- This part marks the first stop of a pipette's plunger, then yields 3 mm to a hard second stop.
- Heights are from the fixed web on which it finally lands. The web has a 7.1 mm hole.
- A stop nut's lower face is at 13.5 mm, adjustable by 1 mm either way; its bore is 8.2 mm.
- A spring stands on the web around the part: 14.2 mm outside, 12.2 mm inside, 12 mm long as fitted. It pushes up with 10 to 15 N.
- The plunger has a 6.2 mm nose and an 8 mm shank. The shoulder between them must make contact at 4.5 mm. The nose goes on through the web.
- Surrounding bore: 16.6 mm.
- Thumb load at the hard stop: 40 N. Steam at 121 °C.
- 20,000 needed each year.

The spring needs 12 mm of height, yet contact is wanted only 4.5 mm above the web. A flanged cup solves this: the spring stands around the cup and lifts its flange, while the plunger presses on the floor inside.

The floor is 1.5 mm thick and rests 3 mm above the web. Its 6.5 mm hole passes the nose, and a flare leads the nose in. At the second stop the shoulder, floor and web lie on top of one another, so the 40 N is carried as compression, about 4 MPa under the shoulder.

The cup is at most 11.6 mm outside, to clear the spring, and at least 8.5 mm inside, to clear the shank. The flange is 16.4 mm across and meets the stop nut on its outer rim, which seats it square. I mould it in PPSU, which is tough and bears steam. The tool parts at the flange, where a flat leaves room for the gate's stub.

The model, in build123d:

```python
"""Blow-out sleeve.

Drawn from the underside of its floor, which rests 3 mm above the web.
WEB_TOP and CALIBRATION_Z are heights from the pipette's lower end.
"""

from build123d import *

CUT = Mode.SUBTRACT
BLOWOUT = 3
WEB_TOP = 172
CALIBRATION_Z = 185.5
SLEEVE_WALL = 1.5
SLEEVE_Z = WEB_TOP + BLOWOUT


def turned(*points):
    """A solid of revolution through (radius, height) points."""
    with BuildPart() as solid:
        with BuildSketch(Plane.XZ):
            Polygon(*points, align=None)
        revolve()
    return solid.part


def block(x, y, z):
    """A box between two limits on each axis; a single number stands for minus and plus."""
    spans = [sorted(v) if isinstance(v, tuple) else (-v, v) for v in (x, y, z)]
    return Solid.make_box(*(b - a for a, b in spans), Plane(tuple(a for a, _ in spans)))


top = CALIBRATION_Z - SLEEVE_Z
with BuildPart() as sleeve:
    add(turned((0, 0), (5.6, 0), (5.8, top - SLEEVE_WALL), (8.2, top - SLEEVE_WALL), (8.2, top), (7.2, top),
               (7, top - 0.5), (4.5, top - 0.5), (4.25, SLEEVE_WALL), (0, SLEEVE_WALL)))
    add(turned((0, 0), (3.25, 0), (3.25, SLEEVE_WALL - 0.6), (3.6, SLEEVE_WALL), (0, SLEEVE_WALL)), mode=CUT)  # leads the plunger's nose in
    add(block((7.8, 9), 9, (0, top)), mode=CUT)  # room for the gate's stub

result = sleeve.part
```
